A hand winch's drive shaft needs a bearing where it passes through the frame next to the crank. Distances are from the outer face of the frame's 3 mm sheet.

- Hole in the sheet: 20 mm.
- Shaft journal: 15.9 mm.
- Outside, a shaft collar 18 mm across has its face 3.7 mm from the sheet; inside, the pinion's face is 6.0 mm from the datum. Both may rub, and the bearing must keep the shaft from sliding either way, with a few tenths of play.
- Radial load up to 2.05 kN at about one turn a second, with side thrust from the user's hand.
- Rain and salt water; nobody will oil it.
- 50,000 a year.

Nobody oils it, so the bearing brings its own oil: pressed and sintered steel, sized and impregnated. The sheet alone would give 3 mm of bearing length and 43 MPa. I use the whole space between collar and pinion instead, 3.5 mm outside and 5.8 mm inside. That makes 9.3 mm, and 2050 / (16 × 9.3) = 14 MPa. It also leaves 0.2 mm at each end, so the two end faces locate the shaft.

The bore is 16 mm. The body is 20.06 mm for a press fit, which leaves a 2 mm wall, enough for powder to fill. A 24 mm flange stops it against the sheet and gives the collar a flat face.

The tool opens along the axis, so there are no undercuts. The flange's 2 mm round and the lead-in chamfer each end in a 0.2 mm land, so the punches have no feather edges.

CAD program (OpenSCAD, mm):

```openscad
// Crank bush.

$fn = 96;

FRAME_W = 86;
OUTER = FRAME_W / 2;
GEAR_T = 6;
GEAR_X = -33.5;
PLATE_T = 2.5;
PLATES = 4;
PINION_W = PLATES * PLATE_T;
OVERHANG = 0.5;  // the pinion reaches past both faces of the gear
PINION_X = GEAR_X + GEAR_T + OVERHANG - PINION_W;
JOURNAL_D = 16;
END_PLAY = 0.2;
BUSH_FLANGE_D = 24;
BUSH_FLANGE_T = 3.5;
BUSH_ROUND = 2;
BUSH_D = 20;
BUSH_GRIP = 0.06;
BUSH_L = OUTER + PINION_X - END_PLAY;
bore = JOURNAL_D;
outside = BUSH_D + BUSH_GRIP;

// the round and the chamfer end in a land, for the punches
rim = BUSH_FLANGE_D / 2;
body = outside / 2;
land = 0.2;
lead = 0.4;
brim = BUSH_ROUND + land - BUSH_FLANGE_T;

// the round runs from the flange face into the slightly conical side
slope = atan2(lead, brim + BUSH_FLANGE_T);
turn = 90 - slope;
round_x = rim - land - lead - BUSH_ROUND * tan(turn / 2);
round_z = BUSH_ROUND - BUSH_FLANGE_T;
steps = $fn / 4;

module bush() {
    rotate_extrude()
        polygon(concat(
            [[bore / 2, -BUSH_FLANGE_T]],
            [for (i = [0 : steps])
                let (a = -90 + turn * i / steps)
                [round_x + BUSH_ROUND * cos(a), round_z + BUSH_ROUND * sin(a)]],
            [
                [rim - land, brim], [rim, brim],
                [rim, 0], [body, 0],
                [body, BUSH_L - lead], [body - land, BUSH_L - lead],
                [body - land - lead, BUSH_L], [bore / 2, BUSH_L],
            ]
        ));
}

bush();
```
